- Holds the forward camera of a small quadcopter level, at the nose of its battery plate.
- Datum: top edge of the plate's nose, on its centreline; x right, y forward, z up.
- Plate: 6 mm thick at the nose. Two 2.5 mm holes at x = ±10, y = -4.5 take 2.2 x 6.5 mm thread-forming screws from below, through 2 mm of skin.
- Camera: lens axis at z = -3, looking along +y. Board 33 mm high and 35 mm wide, with holes for the same screws at x = ±15, z = 7.5 and -20.5.
- Parts on the board's back are up to 3.2 mm deep, and its plug leaves sideways.
- Ground at z = -31.
- Load: 16 g, so 0.7 N in a hard landing, plus knocks from twigs.
- Outdoors to 35 °C; ten a year.

The lens axis sits only 3 mm below the plate's top, so the board covers the nose from above and below. That suggests a hook: a 2 mm wall against the nose's front face, and a foot that reaches 8.5 mm back over the top. The wall takes the tilting load and the two screws hold the foot down. The foot is 4.6 mm thick because the screws come 4.5 mm through the skin.

The board's screws lie in two level rows, so it rests on two level rails, 4.8 mm wide. They stand 4 mm off the wall, which clears the 3.2 mm parts behind the board by 0.8 mm and leaves the sides open for the plug.

Its profile is the same across the full 35 mm width, so I print it in PETG lying on its side. Wall, rails and foot then run along the layers, and a knock on the camera doesn't peel them apart.

The part in build123d (millimetres):

```python
"""Camera mount. Hooks over the nose of the battery plate and holds the forward camera level on two rails, below the rotors. The origin is on the lens axis, in the plane of the nose's front face; x points down, y left and z forward."""

from build123d import *

BATTERY_SIZE = (38, 70, 21)
PLATE_Z = 25
PLATE_HEIGHT = 6
PLATE_RIB = 2
PLATE_TOP = PLATE_Z + PLATE_HEIGHT
STOP_PLAY = 0.5
STOP_Y = BATTERY_SIZE[1] / 2 + STOP_PLAY
PLATE_TONGUE = (-STOP_Y - PLATE_RIB, 45)
CAMERA_SIZE, CAMERA_OFFSET, CAMERA_HOLE_PITCH = (33, 35), 3.5, (28, 30)
CAMERA_HOLES = [(CAMERA_OFFSET + i * CAMERA_HOLE_PITCH[0] / 2, j * CAMERA_HOLE_PITCH[1] / 2) for i in (-1, 1) for j in (-1, 1)]
MOUNT_WALL, MOUNT_RAIL, MOUNT_FOOT, MOUNT_SCREW_PITCH, MOUNT_SCREW_Y = 2, (4.8, 4), (8.5, 4.6), 20, 40.5
FRONT_CAMERA_Z = 28
PILOT_D = 1.8
UP = (Align.CENTER, Align.CENTER, Align.MIN)

rail_top = MOUNT_WALL + MOUNT_RAIL[1]
sole = FRONT_CAMERA_Z - PLATE_TOP
with BuildPart() as mount:
    with BuildSketch(Plane.XZ):
        with Locations((CAMERA_OFFSET, 0)):
            Rectangle(CAMERA_HOLE_PITCH[0], MOUNT_WALL, align=(Align.CENTER, Align.MIN))
            with GridLocations(CAMERA_HOLE_PITCH[0], 0, 2, 1):
                Rectangle(MOUNT_RAIL[0], rail_top, align=(Align.CENTER, Align.MIN))
        with Locations((sole, 0)):  # foot
            Rectangle(MOUNT_FOOT[1], MOUNT_FOOT[0], align=(Align.MAX, Align.MAX))
    extrude(amount=CAMERA_SIZE[1] / 2, both=True)
    with Locations(*CAMERA_HOLES):
        Cylinder(PILOT_D / 2, rail_top, align=UP, mode=Mode.SUBTRACT)
    with BuildSketch(Plane.YZ.offset(sole)):
        with Locations(*[(i * MOUNT_SCREW_PITCH / 2, MOUNT_SCREW_Y - PLATE_TONGUE[1]) for i in (-1, 1)]):
            Circle(PILOT_D / 2)
    extrude(amount=-MOUNT_FOOT[1], mode=Mode.SUBTRACT)

result = mount.part
```
